A robot vacuum's right wheel hangs on a swinging arm that also houses its motor and gears. Origin: wheel axis at the tyre's inner face; x outward, y forward, z up, mm.

1. Pivots at y 55.5 in a fixed ring, bore 31.6 at x 16.3 tapering to 31.1 at x −10.4. Swings 33° down. A screw's 8 mm washer head at y 67.1, z 16.6, its underside at x 18.5, keeps the arm in.
2. Motor on the pivot: 27.7 diameter, 37.8 long, face at x 16.5, two M2.5 threads 16 apart.
3. Gears between x 18.6 and 30: radius 15 at (y 37.6, z 1.9) and (20.7, −4.4) on 2 mm pins, radius 17.5 on the wheel axis.
4. Wheel bush 10 × 14 × 10, x 9.5 to 19.5.
5. Tyre radius 36.5, width 15.5.
6. A spring pulls 19 N rearward at x 24.7, y 55.5, z 26. The wheel carries 20 N.
7. Fixed stops await it 19 above the pivot, and a drop switch 22.5.
8. Dust, damp air. 300,000 a year.

One moulding serves as arm, gearbox and pivot, so the gear centres depend on a single mould. Glass-filled nylon gives the stiffness, but it swells in damp air. The 31.2 mm sleeve therefore has 0.4 mm of play in its ring. Sleeve and ring share a 0.55° taper, which keeps that play constant along the length and lets the part release. The sleeve's wall is thinnest at its free end, 1.2 mm.

The case has a 1.8 mm floor with pressed gear pins. Six straight-crested ribs grip the bush, because its seat needs draft.

The spring hooks on a lipped post on an upright horn. Where the horn leaves the case, 19 N × 11.6 mm bends a section 4 × 5 mm to about 13 MPa. With the wheel pushed home, a lug meets the stop with (20 × 55.5 − 19 × 26) / 19 = 32 N. This push bends the horn the same way as the spring: 32 N × 4.6 mm more makes about 22 MPa where it leaves the case, well within the 100 MPa or so that damp glass-filled nylon bears. The same lug works the drop switch. A short fender behind the tyre clears it by 1.7 mm.

The part in FreeCAD (millimetres):

```python
"""Right gear case. The origin is the robot's centre on the floor; the brief's datum lies at x 110.5, z 36."""

import math
import FreeCAD as App
import Part
from FreeCAD import Vector

DRAFT = 0.6


def bearing(r, angle):
    """The place in (y, z) at a radius, so many degrees forward of straight up."""
    return r * math.sin(math.radians(angle)), r * math.cos(math.radians(angle))


def step(start, length, angle):
    return start[0] + length * math.cos(math.radians(angle)), start[1] + length * math.sin(math.radians(angle))


def heading(a, b):
    return math.degrees(math.atan2(b[1] - a[1], b[0] - a[0]))


def apex(a, from_a, b, from_b):
    """The place at given distances from two others, left of the line from a to b."""
    span = math.dist(a, b)
    return step(a, from_a, heading(a, b) + math.degrees(math.acos((from_a**2 + span**2 - from_b**2) / (2 * from_a * span))))


SMALL_PILOT = 1.7
SMALL_BOSS = 4.8
SMALL_SEAT = 1.98
LEAD_IN = 0.3  # chamfer of pins, bores and seats
FINE = 0.6
COARSE = 0.7
PINION = 12
SPUR = 48
WHEEL_W = 3
SHIFT = 0.3
FINE_SPAN, COARSE_SPAN = FINE * (PINION + SPUR) / 2, COARSE * ((PINION + SPUR) / 2 + SHIFT)
MOTOR_D = 27.7
MOTOR_SCREW = 8
MOTOR_WALL = 1.4  # under the heads of its screws, which then enter 2.6 of the 3 mm that it allows
WHEEL_D = 72
TYRE_X = 110.5
AXLE = (0, WHEEL_D / 2)
ARM_L = 55.5
ARM_PIVOT = (ARM_L, AXLE[1])
SECOND_AT = step(AXLE, COARSE_SPAN, -12)
FIRST_AT = apex(SECOND_AT, FINE_SPAN, ARM_PIVOT, FINE_SPAN)
CASE_X, CASE_T, CASE_LID, GEAR_PLAY = 127, 1.8, 140.8, 0.3
THRUST_PLAY = 0.1  # on the bosses that keep overlapping gears' faces apart
FIRST_X = CASE_X + CASE_T + GEAR_PLAY
SECOND_X = FIRST_X + WHEEL_W + GEAR_PLAY
CASE_SCREWS, CASE_BOSS = [(19.5, 52.6), (47.5, 23.2), (-21, 36)], CASE_X + CASE_T + 2.6
FENDER_R, FENDER_T, FENDER_ENDS = 38.2, 1.5, (-57, -36)
SLEEVE_X = 100
SLEEVE_D = 31.2
RING_D = 35
HUB_END = 119.6
BUSH_D, BUSH_L = 14, 10  # a sintered bush for the 10 mm axle
BUSH_END, CASE_BORE = HUB_END + 0.4 + BUSH_L, 10.3
PIVOT_DRAFT = 0.55  # of the arm's sleeve and of the ring that it turns in
HORN = (ARM_L, 62)
SPRING_X = 135.2
POST_D = 5
LUG_R = 20
DROP_SWITCH_X = 118.5
POST_END_X = 139.7


def lean(x0, x1, draft):
    """How far a side with draft moves in between x0 and x1."""
    return abs(x1 - x0) * math.tan(math.radians(draft))


def disc(d, at, x0, x1, draft=DRAFT):
    """A round, d across at x0, whose side leans in by the draft towards x1."""
    base, way = Vector(x0, *at), Vector(math.copysign(1, x1 - x0), 0, 0)
    if not draft:
        return Part.makeCylinder(d / 2, abs(x1 - x0), base, way)
    return Part.makeCone(d / 2, d / 2 - lean(x0, x1, draft), abs(x1 - x0), base, way)


def rect(y0, y1, z0, z1, x0, x1, draft=0):
    """A block with the given sides at x0, which lean in by the draft towards x1."""
    outlines = []
    for x, d in ((x0, 0), (x1, lean(x0, x1, draft))):
        corners = [Vector(x, y0 + d, z0 + d), Vector(x, y1 - d, z0 + d), Vector(x, y1 - d, z1 - d), Vector(x, y0 + d, z1 - d)]
        outlines.append(Part.makePolygon(corners + corners[:1]))
    return Part.makeLoft(outlines, True, True)


def sector(r0, r1, a0, a1, x0, x1, draft=0):
    """A piece of a ring round the axle, from one bearing to another."""
    centre, middle, half = Vector(x0, *AXLE), (a0 + a1) / 2, (a1 - a0) / 2
    corners = [centre] + [centre + Vector(0, *bearing(2 * r1, a)) for a in (a0, a1)]
    # the wedge slants away from the axle, which gives both ends their draft
    slant = lean(x0, x1, draft) / math.sin(math.radians(half))
    wedge = Part.Face(Part.makePolygon(corners + corners[:1])).extrude(Vector(x1 - x0, *bearing(slant, middle)))
    ring = disc(2 * r1, AXLE, x0, x1, draft).cut(disc(2 * r0, AXLE, x0, x1, -draft))
    return ring.common(wedge)


def band(x, *rounds, grow=0):
    """The outline of a band drawn round circles (place, radius), which are listed counter-clockwise."""
    rounds, arcs, edges = [(at, r + grow) for at, r in rounds], [], []
    sides = [heading(a, b) - math.degrees(math.acos((p - q) / math.dist(a, b))) for (a, p), (b, q) in zip(rounds, rounds[1:] + rounds[:1])]
    for (at, r), start, end in zip(rounds, sides[-1:] + sides[:-1], sides):
        arcs.append([Vector(x, *step(at, r, angle)) for angle in (start, start + (end - start) % 360 / 2, end)])
    for arc, following in zip(arcs, arcs[1:] + arcs[:1]):
        edges += [Part.Arc(*arc).toShape(), Part.LineSegment(arc[2], following[0]).toShape()]
    return Part.Wire(edges)


def lead_in(d, at, mouth, way, size=LEAD_IN):
    """Chamfers the mouth of a bore that runs from there along x (1) or against it (-1)."""
    return Part.makeCone(d / 2 + size, d / 2 - 0.2, size + 0.2, Vector(mouth, *at), Vector(way, 0, 0))


def motor_screws(at, turned=90, r=MOTOR_SCREW):
    return [step(at, r, turned), step(at, r, turned + 180)]


def motor_seat(at, face, wall):
    """The holes of a motor's two screws, and the recess of their heads; the motor lies on face."""
    screws = motor_screws(at)
    recess = Part.Face(band(face + wall, *[(screw, 2.8) for screw in screws]))
    return [disc(2.8, screw, face, face + wall, 0) for screw in screws] + [recess.extrude(Vector(MOTOR_WALL - wall, 0, 0))]


def case_outline(x, grow=0):
    above, below = motor_screws(ARM_PIVOT)
    return band(x, (AXLE, 18.1), (SECOND_AT, 15.6), (below, 4.6), (above, 4.6), (FIRST_AT, 15.6), grow=grow)


def case_body(grow, x0, x1):
    return Part.makeLoft([case_outline(x0, grow), case_outline(x1, grow - lean(x0, x1, DRAFT))], True, True)


def lug_outline(x, inset=0):
    y, half = ARM_PIVOT[0], POST_D / 2 - inset
    foot, top = ARM_PIVOT[1] + RING_D / 2 + 0.3 + inset, ARM_PIVOT[1] + LUG_R
    a, b = Vector(x, y - half, top), Vector(x, y + half, top)
    sides = Part.makePolygon([a, Vector(x, y - half, foot), Vector(x, y + half, foot), b])
    return Part.Wire(sides.Edges + [Part.Arc(b, Vector(x, y, top + half), a).toShape()])


def make_right_gear_case():
    """The swing arm. Its sleeve holds the motor and is the pivot."""
    floor, y = CASE_X + CASE_T, ARM_PIVOT[0]
    case = case_body(1.8, CASE_X, CASE_LID)
    case = case.fuse([
        disc(RING_D - 0.4, ARM_PIVOT, CASE_X, floor, 0),
        rect(y - POST_D / 2, y + POST_D / 2, 48, HORN[1] + 3, CASE_X, floor),
        rect(y - POST_D / 2, y + POST_D / 2, 49.6, HORN[1] + 3, floor, SPRING_X - 4.2, 1),
    ]).removeSplitter()
    case = case.cut(case_body(0.1, CASE_LID, floor))
    case = case.fuse(disc(SLEEVE_D, ARM_PIVOT, CASE_X, SLEEVE_X, PIVOT_DRAFT)).removeSplitter()
    case = case.cut(disc(MOTOR_D + 0.6, ARM_PIVOT, SLEEVE_X, CASE_X, PIVOT_DRAFT))
    case = case.cut(lead_in(MOTOR_D + 0.6, ARM_PIVOT, SLEEVE_X, 1))

    # the fender behind the tyre, and its cheek
    case = case.fuse(sector(19, FENDER_R + FENDER_T, *FENDER_ENDS, CASE_X, floor)).removeSplitter()
    case = case.fuse(sector(FENDER_R, FENDER_R + FENDER_T, *FENDER_ENDS, CASE_X, TYRE_X, PIVOT_DRAFT)).removeSplitter()

    # the horn carries the spring's post, whose lip keeps the hook on, and the lug that meets the stops and, with the wheel right down, the drop switch
    case = case.fuse(disc(POST_D - 0.1, HORN, floor, POST_END_X))
    case = case.fuse(rect(y, y + POST_D / 2 + 1.6, HORN[1] - 1.8, HORN[1] + 1.8, POST_END_X - 0.5, POST_END_X + 1.3))
    lug_end = DROP_SWITCH_X + 0.7
    lug = Part.makeLoft([lug_outline(CASE_X), lug_outline(lug_end, lean(CASE_X, lug_end, 0.5))], True, True)
    case = case.fuse(lug).removeSplitter()

    # wheel bearing, gear pins and lid screws
    case = case.fuse([
        disc(17.9, AXLE, CASE_X, HUB_END + 0.4),
        disc(16.6, AXLE, floor, CASE_BOSS, 1),
        disc(4.8, SECOND_AT, floor, SECOND_X - THRUST_PLAY, 1),
    ]).removeSplitter()
    case = case.fuse([disc(SMALL_BOSS - 0.2, at, CASE_LID, CASE_X, -0.5) for at in CASE_SCREWS]).removeSplitter()

    # the bush's seat has draft; six ribs with straight crests grip it
    rib = rect(AXLE[0] + BUSH_D / 2 - 1, AXLE[0] + BUSH_D / 2 + 1, AXLE[1] - 0.35, AXLE[1] + 0.35, BUSH_END, HUB_END, DRAFT)
    rib = rib.cut(disc(BUSH_D - 0.09, AXLE, HUB_END, BUSH_END, 0))
    ribs = [rib.rotated(Vector(0, *AXLE), Vector(1, 0, 0), 60 * k) for k in range(6)]
    case = case.cut(disc(BUSH_D + 0.5, AXLE, HUB_END, BUSH_END).cut(ribs))
    case = case.cut(lead_in(BUSH_D + 0.2, AXLE, HUB_END + 0.4, 1, 0.4))
    case = case.cut([disc(CASE_BORE, at, HUB_END, CASE_BOSS, 0) for at in (AXLE, ARM_PIVOT)])
    case = case.cut(motor_seat(ARM_PIVOT, CASE_X, CASE_T))
    case = case.cut([disc(SMALL_SEAT, at, CASE_X, CASE_LID, 0) for at in (FIRST_AT, SECOND_AT)])
    case = case.cut([lead_in(SMALL_SEAT, FIRST_AT, floor, -1), lead_in(SMALL_SEAT, SECOND_AT, SECOND_X - THRUST_PLAY, -1)])
    # cored holes for thread-forming screws
    case = case.cut([disc(SMALL_PILOT + 0.1, at, CASE_LID, CASE_LID - 7, 0.5) for at in CASE_SCREWS])
    return case.removeSplitter()


result = make_right_gear_case()
Part.show(result)
```
